Job: a short fixed axle for the first gear of a miniature track drive. It also holds a nylon disc that keeps the gear on and the chain's two runs apart.

Heights count outward from the outer face of a 0.8 mm circuit board with a 1.0 mm hole. Solder is possible on the inner face only.

- The gear has a 1.0 mm bore and occupies 0.25 to 3.40 mm. It needs 0.05 mm of play at each end. Its lower end is a nose 1.95 mm across.
- The disc is 7.0 mm across and 2.0 mm thick, with a 0.8 mm bore, and is pressed on.
- At motor stall the teeth push sideways with 0.3 N near 0.7 mm and 0.9 N near 1.7 mm.

The drive runs dry, indoors. Quantity: 24 a year, two per robot.

Solder holds this axle from behind only, so the outer side needs its own stop. A flange 2.0 mm across and 0.2 mm thick lies on the board and also serves as the gear's thrust face.

Below it a 0.98 mm spigot fills the hole and stands 0.4 mm proud of the inner face, enough for a solder fillet. Above it the journal is 0.96 mm, for free running in the 1.0 mm bore.

The journal ends in a shoulder at 3.45 mm. The disc is pressed down to it, which leaves the gear its 0.05 mm at each end. The neck is 0.81 mm before knurling and 2.0 mm long, so the axle ends flush with the disc.

Bending at the flange is at most 0.9 × 1.7 + 0.3 × 0.7 = 1.7 N·mm, about 20 MPa. Stiffness and wear therefore matter more than strength. I turn it from 42CrMo4 and nickel plate it for soldering.

The model, in FreeCAD:

```python
"""Disc axle."""

import FreeCAD as App
import Part
from FreeCAD import Vector

PCB = 0.8
FLANGE, FLANGE_D = 0.2, 2.0  # a stub axle's flange lies on the board's outer face and is its gear's thrust face; all axles are soldered on the inner face only
END_PLAY = 0.05
OUTPUT_AT = 2.3
OUTPUT_WIDTH = 1.1
OUTPUT_END = OUTPUT_AT + OUTPUT_WIDTH  # the first gear ends at this height
BORE = 1.0  # of gears and wheels; also the axles' holes in the boards, which are drilled at once and left unplated
SOLDER_PLAY = 0.02
RUN_PLAY = 0.04
AXLE_TAIL = 0.4
KNURL_FIT = 0.01
WHEEL_NECK_D = 0.8  # a retainer is pressed home on its neck's shoulder, flush with the axle's end
DISC_WIDTH = 2.0
LEAD_IN = 0.1


def turned(profile):
    """A round piece from its half section (radius, z)."""
    points = [Vector(r, 0, z) for r, z in profile]
    face = Part.Face(Part.makePolygon(points + points[:1]))
    return face.revolve(Vector(0, 0, 0), Vector(0, 0, 1), 360)


def journal(diameter, start, end, neck, seat):
    """Outside of an axle from its tip down: the knurled neck, the retainer's shoulder at end, and the journal back to start."""
    r = (neck + KNURL_FIT) / 2
    return [(r - LEAD_IN, end + seat), (r, end + seat - LEAD_IN), (r, end), (diameter / 2, end), (diameter / 2, start)]


def stub_profile(end, neck, seat):
    """z = 0 is the board's outer face."""
    spigot = (BORE - SOLDER_PLAY) / 2
    return [*journal(BORE - RUN_PLAY, FLANGE, end + END_PLAY, neck, seat), (FLANGE_D / 2, FLANGE), (FLANGE_D / 2, 0), (spigot, 0), (spigot, -PCB - AXLE_TAIL)]


profile = stub_profile(OUTPUT_END, WHEEL_NECK_D, DISC_WIDTH)

result = turned([(0, profile[0][1]), *profile, (0, profile[-1][1])])
Part.show(result)
```
